Fixed wall between the two oil chambers of a prosthetic knee's damper. Origin: rod axis, mid-height; x forward, z up.

- Rod 13.96 mm, sliding through, sealed.
- Barrels 32.96 mm outside, 28 bore, above and below, ending at z ±8; both in line.
- Four M4 tie rods pass at x ±10.5, y ±16.5.
- Two needles from above at x -25, y ±10.5, lifting 2.2 mm: nose 2.99 mm, land 3.16. Each meters one direction of flow; a 4 mm check ball below each lets oil return.
- Reservoir piston 12 mm, 7 long, at x -25, y 0: 0.5 cm³ each way.
- Bracket on the top face, z 16.5; M3 at x -25, y ±18.8.
- Relief insert 4.75 × 9 mm at x 11.3.
- Filling from the front at y ±10.5.
- Room: 20 forward, 25 to each side.
- 22 MPa, relief at 25; 10 a year.

At ten a year I want passages that a drill can make, so every one is straight. The body is a 7075-T6 block, 51.5 × 44 × 33 mm, milled and left bare.

Seats 8.5 mm deep centre the barrels on a 16 mm wall, which has a 14.2 mm rod bore with a seal groove. A 3.2 mm port from each chamber meets passages drilled from the rear, and 5 mm expander plugs close their mouths. One more cross drilling links the valves to the reservoir.

Each needle has a 3.2 mm bore above a 3 mm orifice, reamed in line; the step between them is its seat. The orifice's lower edge seats the check ball, and an M6 plug from below holds the ball's spring. The reservoir bore lies between the needles and leaves its piston 4.5 mm each way: 113 mm² × 4.5 = 0.5 cm³.

Two M6 ports in front, sunk in 11 mm wells, serve for evacuating and filling.

The model, in CadQuery:

```python
"""Divider. The fixed wall between the two oil chambers, with the valves and the reservoir in its rear.
The damper is evacuated through one front plug and filled through the other, needles open, until no air is left and the reservoir's piston stands at half its travel: 18.5 cm3.
The reservoir then takes up 0.5 cm3 each way, for warming by 40 K or for what the seals lose; its level is read with a pin through the bracket's vent."""

import cadquery as cq

LEAD_IN, REAM_ROOM = 0.4, 0.6
BARREL_D = 33
BLOCK_X = 18.5
BLOCK_R = 4
TIE_RODS = [(x, y) for x in (-10.5, 10.5) for y in (-16.5, 16.5)]
ROD_HOLE = 14.2
ROD_SEAL_Z, ROD_GROOVE = -4.5, (18.9, 2.2)  # from the divider's middle
DIVIDER_REAR, DIVIDER_Y, DIVIDER_HALF, BARREL_SEAT = -33, 22, 8, 8.5
VALVE_X, VALVE_Y, PORT_X, PORT_D, PASSAGE_D, PASSAGE_Z, INLET_D, INLET_PAST, GALLERY_Z = -25, 10.5, -6, 3.2, 2.8, 4.7, 4.2, 3, -0.2
EXPANDER_D = 5
EXPANDER_L = 4.5
ORIFICE_D = 3
NEEDLE_SEAT_Z = 2.2
BALL_SEAT_Z = -2.5
NEEDLE_D = 3.2
PLUG_D = 6
PLUG_WELL_D = 11
PLUG_WELL = 3.5
PLUG_L = 7.5
RELIEF_X, RELIEF_D, RELIEF_L, RELIEF_OUTLET = 11.3, 4.75, 9, 1.5
RESERVOIR_D = 12
RESERVOIR_FLOOR = 0.5
BRACKET_SCREW_Y = 18.8
DIVIDER_FACE = DIVIDER_HALF + BARREL_SEAT
X, Y, Z = cq.Vector(1, 0, 0), cq.Vector(0, 1, 0), cq.Vector(0, 0, 1)
SIDES = (-1, 1)  # signs, for y and for z
PITCH = {1.6: 0.35, 2: 0.4, 2.5: 0.45, 3: 0.5, 4: 0.7, 5: 0.8, 6: 1, 8: 1.25}


def drill(kind, mouths, along, d, depth, lead=0):
    """Equal holes from their mouths. kind: drill, ream or tap (blind); lead: their chamfer."""
    hole = cq.Workplane("XY").circle(d / 2).extrude(depth)
    if kind == "tap":
        hole = hole.faces(">Z").workplane().circle((d - PITCH[d]) / 2).extrude(2.5 * PITCH[d])
    if kind == "ream":
        hole = hole.faces(">Z").workplane().circle(d / 2 - 0.1).extrude(REAM_ROOM)
    if lead:
        hole = hole.union(cq.Workplane(obj=cq.Solid.makeCone(d / 2 + lead, d / 2, lead)))
    holes = [hole.val().moved(cq.Plane(at, normal=along).location) for at in mouths]
    return cq.Workplane(obj=cq.Compound.makeCompound(holes))


def both_sides(x, y, z):
    return [(x, side * y, z) for side in SIDES]


face, well, plugged = DIVIDER_FACE, BLOCK_X - PLUG_WELL, DIVIDER_REAR + EXPANDER_L

divider = (
    cq.Workplane("XY", origin=((DIVIDER_REAR + BLOCK_X) / 2, 0, 0))
    .box(BLOCK_X - DIVIDER_REAR, 2 * DIVIDER_Y, 2 * face)
    .edges("|Z")
    .fillet(BLOCK_R)
)

# The rod's bore, the tie rods, the relief valve and the reservoir
divider = (
    divider
    .cut(drill("ream", [(0, 0, DIVIDER_HALF)], -Z, ROD_HOLE, 2 * DIVIDER_HALF, LEAD_IN))
    .cut(drill("drill", [(x, y, face) for x, y in TIE_RODS], -Z, 4.2, 2 * face))
    .cut(drill("ream", [(RELIEF_X, 0, DIVIDER_HALF)], -Z, RELIEF_D, RELIEF_L))
    .cut(drill("drill", [(RELIEF_X, 0, -DIVIDER_HALF)], Z, RELIEF_OUTLET, 2 * DIVIDER_HALF - RELIEF_L))
    .cut(drill("drill", [(VALVE_X, 0, face)], -Z, RESERVOIR_D, face - RESERVOIR_FLOOR, LEAD_IN))
)

# The gallery, and the mouths of the cross drillings, which expander plugs close
rear = [(DIVIDER_REAR, side * VALVE_Y, level * PASSAGE_Z) for side in SIDES for level in SIDES]
divider = (
    divider
    .cut(drill("drill", [(VALVE_X, DIVIDER_Y - EXPANDER_L, GALLERY_Z)], -Y, PASSAGE_D, DIVIDER_Y - EXPANDER_L + VALVE_Y))
    .cut(drill("drill", rear, X, EXPANDER_D, EXPANDER_L))
    .cut(drill("drill", [(VALVE_X, DIVIDER_Y, GALLERY_Z)], -Y, EXPANDER_D, EXPANDER_L))
)

# The upper chamber's port and the flexion needle lie at -y, the lower chamber's port and the extension needle at +y.
# Oil leaves a chamber past its needle into the gallery, which is always at the reservoir's low pressure, and enters the other chamber past a ball.
for side in SIDES:
    divider = (
        divider
        .cut(drill("drill", [(0, 0, side * face)], Z * -side, BARREL_D, BARREL_SEAT, LEAD_IN))
        .cut(drill("drill", [(PORT_X, side * VALVE_Y, -side * DIVIDER_HALF)], Z * side, PORT_D, DIVIDER_HALF + PASSAGE_Z + PORT_D / 2))
    )

passages = [(plugged, side * VALVE_Y, level * PASSAGE_Z) for side in SIDES for level in SIDES]
divider = (
    divider
    .cut(drill("drill", both_sides(plugged, VALVE_Y, PASSAGE_Z), X, INLET_D, VALVE_X + INLET_PAST - plugged))
    .cut(drill("drill", passages, X, PASSAGE_D, PORT_X - plugged))
    .cut(drill("drill", both_sides(VALVE_X, VALVE_Y, -face), Z, PLUG_D - PITCH[PLUG_D], face + BALL_SEAT_Z))
    .cut(drill("tap", both_sides(VALVE_X, VALVE_Y, -face), Z, PLUG_D, PLUG_L + 0.5))
    .cut(drill("drill", both_sides(BLOCK_X, VALVE_Y, 0), -X, PLUG_WELL_D, PLUG_WELL))
    .cut(drill("tap", both_sides(well, VALVE_Y, 0), -X, PLUG_D, PLUG_L + 0.5))
    .cut(drill("drill", both_sides(well - PLUG_L, VALVE_Y, 0), -X, PASSAGE_D, well - PLUG_L - PORT_X))
    .cut(drill("tap", both_sides(VALVE_X, BRACKET_SCREW_Y, face), -Z, 3, 9))
)

# The orifice, and in line with it the bore of the needle's land; the step between them is the seat.
needles = both_sides(VALVE_X, VALVE_Y, face)
divider = (
    divider
    .cut(drill("ream", needles, -Z, ORIFICE_D, face - BALL_SEAT_Z))
    .cut(drill("ream", needles, -Z, NEEDLE_D, face - NEEDLE_SEAT_Z, LEAD_IN))
)

# The groove of the rod's seal
groove_d, groove_width = ROD_GROOVE
divider = divider.cut(
    cq.Workplane("XY", origin=(0, 0, ROD_SEAL_Z - groove_width / 2)).circle(groove_d / 2).extrude(groove_width)
)

result = divider
```
